This part grips a hob's 32 h6 shank in a spindle nose, pulled rearward by 15 kN and released by a 4 mm forward push; with no hob it travels 1 mm further back; 150 are needed a year. From the nose face, the shaft offers a cone of 10 degrees a side, 76 mm at the mouth, running into a 60 mm guide bore to 132 mm. A draw head's M55x1.5 thread, 23 mm deep, starts at 127 mm, and the part is tightened against its face from the front with 100 Nm. The hob's end seats at 58 mm on a fixed 31.9 mm stem that starts at 51 mm; a seal on the stem at 100 mm needs a 32.5 mm bore, and cutting oil and chips must not reach the thread.

The jaws must bend at every tool change and still run true, so this is spring steel: turned, milled and slit, then hardened and ground. Small webs in the slits tie the four jaws together until grinding is finished.

The grip is ground to 32.1 mm, so a hob slides in freely and the cone closes the gap after 0.28 mm of draw. Behind the head the jaws hang on leaves 4 mm thick (40.5 mm outside, 32.5 mm bore), separated by 14 mm slots. Their section is about 229 mm², so the pull gives 66 MPa.

A 59.97 mm guide slides in the shaft and carries an O-ring groove, behind the slots and ahead of the thread.

Four 6 mm holes in the face take a pin key. Its torque bends the leaves: I estimate 810 MPa at 100 Nm and yield near 160 Nm. Thicker leaves would help that but close less easily.

The part in build123d (millimetres):

```python
"""Collet. Heights run rearward from its face, which lies 5 mm behind the shaft's nose face when the jaws just touch the cone."""

from math import radians, tan
from build123d import *

LEAD_IN, LEAD_IN_L = 0.6, 2.2  # 15 degrees
CHAMFER = 1
CONE_MOUTH, CONE_ANGLE = 76, 10
GUIDE_BORE = 60
CONE_SLOPE = tan(radians(CONE_ANGLE))
CONE_END = (CONE_MOUTH - GUIDE_BORE) / 2 / CONE_SLOPE
SHANK_D = 32
JAW_BORE, GRIP_L = SHANK_D + 0.1, 44  # open, with play for loading
COLLET_Z, COLLET_L, COLLET_BORE = 5, 143, 32.5
NECK_D, NECK_Z, NECK_END, COLLET_GUIDE_Z, COLLET_SHOULDER = 40.5, 47, 88, 102, 122
COLLET_GUIDE_D = GUIDE_BORE - 0.03  # sliding fit
COLLET_D = CONE_MOUTH - 2 * COLLET_Z * CONE_SLOPE
COLLET_THREAD = 55
RELIEF_W = 3
RELIEF_DEPTH = 1.15
JAWS, SLIT_W, LEAF_GAP = 4, 1, 14
KEY_HOLE, KEY_DEPTH, KEY_CIRCLE = 6, 8, 52  # for a four-pin key
SEAL_GROOVE_W = 4
COLLET_SEAL, COLLET_SEAL_Z = 55, 107


def seal_groove(rim, floor, z):
    """(radius, height) of an O-ring's groove."""
    start, end = z - SEAL_GROOVE_W / 2, z + SEAL_GROOVE_W / 2
    return [(rim, start), (floor, start), (floor, end), (rim, end)]


bore, relieved, neck, guide, crest = (d / 2 for d in (JAW_BORE, COLLET_BORE, NECK_D, COLLET_GUIDE_D, COLLET_THREAD))
root, thread_z = crest - RELIEF_DEPTH, COLLET_SHOULDER + RELIEF_W
with BuildPart() as collet:
    with BuildSketch(Plane.XZ):
        Polygon(
            # head
            (bore + CHAMFER, 0), (COLLET_D / 2 - CHAMFER, 0), (COLLET_D / 2 - CHAMFER * CONE_SLOPE, CHAMFER),
            (GUIDE_BORE / 2, CONE_END - COLLET_Z),
            # spring leaves and guide
            (neck, NECK_Z), (neck, NECK_END), (guide, COLLET_GUIDE_Z),
            *seal_groove(guide, COLLET_SEAL / 2, COLLET_SEAL_Z), (guide, COLLET_SHOULDER),
            # thread
            (root, COLLET_SHOULDER), (root, thread_z), (crest, thread_z), (crest, COLLET_L - CHAMFER),
            (crest - CHAMFER, COLLET_L),
            # bore, with a lead-in for the stem's O-ring
            (relieved + LEAD_IN, COLLET_L), (relieved, COLLET_L - LEAD_IN_L),
            (relieved, GRIP_L + CHAMFER), (bore, GRIP_L), (bore, CHAMFER),
            align=None)
    revolve()
    with Locations(Rot(X=180)), PolarLocations(KEY_CIRCLE / 2, JAWS, 180 / JAWS):
        Hole(KEY_HOLE / 2, KEY_DEPTH)
    for plane in (Plane.XZ, Plane.YZ):
        with BuildSketch(plane):
            Rectangle(SLIT_W, NECK_Z + LEAF_GAP, align=(Align.CENTER, Align.MIN))
            with Locations((0, (NECK_Z + NECK_END) / 2)):
                SlotOverall(NECK_END - NECK_Z - 2 * CHAMFER, LEAF_GAP, rotation=90)
        extrude(amount=COLLET_D, both=True, mode=Mode.SUBTRACT)

result = collet.part
```
